A micro servo tilts a ball deflector through a link rod; this crank joins the two. Measure from the top of the servo's output collar, along its axis.

The servo's spline has 21 teeth, is 4.8 across and stands 3 above the collar, with an M2 screw in its end. The rod's line runs beside the servo, 7.3 below the collar's top. On the rod is a block with a 3.1 mm bore parallel to the servo's axis, open at the level of the collar's top.

The rod must move at least 10 mm while the servo turns from 27° below level to 26° above. Balls striking the deflector send up to 14 N along the rod, many times a minute, and the servo can hold 0.18 N m at most. 1,000 a year, indoors.

Stroke and torque fix the length between them. At 12 mm the rod moves 12 x (sin 27° + sin 26°) = 10.7 mm, and 14 N gives at most 0.168 N m. A 13 mm crank would reach 0.182 and overrun the servo.

The rod pulls well to one side of the crank, so the 3 mm steel pin tries to lever itself out. The arm is 4 mm thick, and a 2.5 mm boss behind the pin lengthens its seat to 6.5 mm. Levering then presses the plastic with about 8 N/mm²; in the bare arm it would be about 18.

The part is moulded in acetal, which is tough under repeated blows and takes the spline's shape in the tool. The socket is 2.7 mm deep, which leaves 0.3 mm between crank and collar. The arm is 8 mm wide with round ends and 1° of draft. The pin's hole is 2.95 mm for a press fit.

The part in build123d (millimetres):

```python
"""Crank. Z = 0 is its underside, 0.3 above the top of the servo's collar; Z points away from the servo."""

from build123d import *

UP = Align.CENTER, Align.CENTER, Align.MIN
CRANK_L = 12
CRANK_T = 4
MICRO_SERVO = 22.8, 12.2, 32.3, 27.8, 0, 2.2, 6.8, 15.9, 6.1, 11.6, 4, 4.8, 3, 2


def bore(at, way, diameter, depth):
    """The room of a round hole that enters at a point."""
    return Solid.make_cylinder(diameter / 2, depth, Plane(at, z_dir=way))


CRANK_SOCKET = MICRO_SERVO[12] - 0.3
CRANK_BOSS = 2.5


def crank_plan():
    with BuildSketch() as plan:
        with Locations((CRANK_L / 2, 0)):
            SlotCenterToCenter(CRANK_L, 8)
    return plan.sketch


with BuildPart() as crank:
    extrude(crank_plan(), CRANK_T, taper=1)
    with Locations((CRANK_L, 0, CRANK_T)):  # the boss lengthens the pin's seat
        Cone(3.5, 3.4, CRANK_BOSS, align=UP)
    Cylinder(MICRO_SERVO[11] / 2 - 0.02, CRANK_SOCKET, align=UP, mode=Mode.SUBTRACT)  # for the 21-tooth servo spline, teeth
    Hole(2.2 / 2)
    add(bore((CRANK_L, 0, 0), (0, 0, 1), 2.95, CRANK_BOSS + CRANK_T), mode=Mode.SUBTRACT)

result = crank.part
```
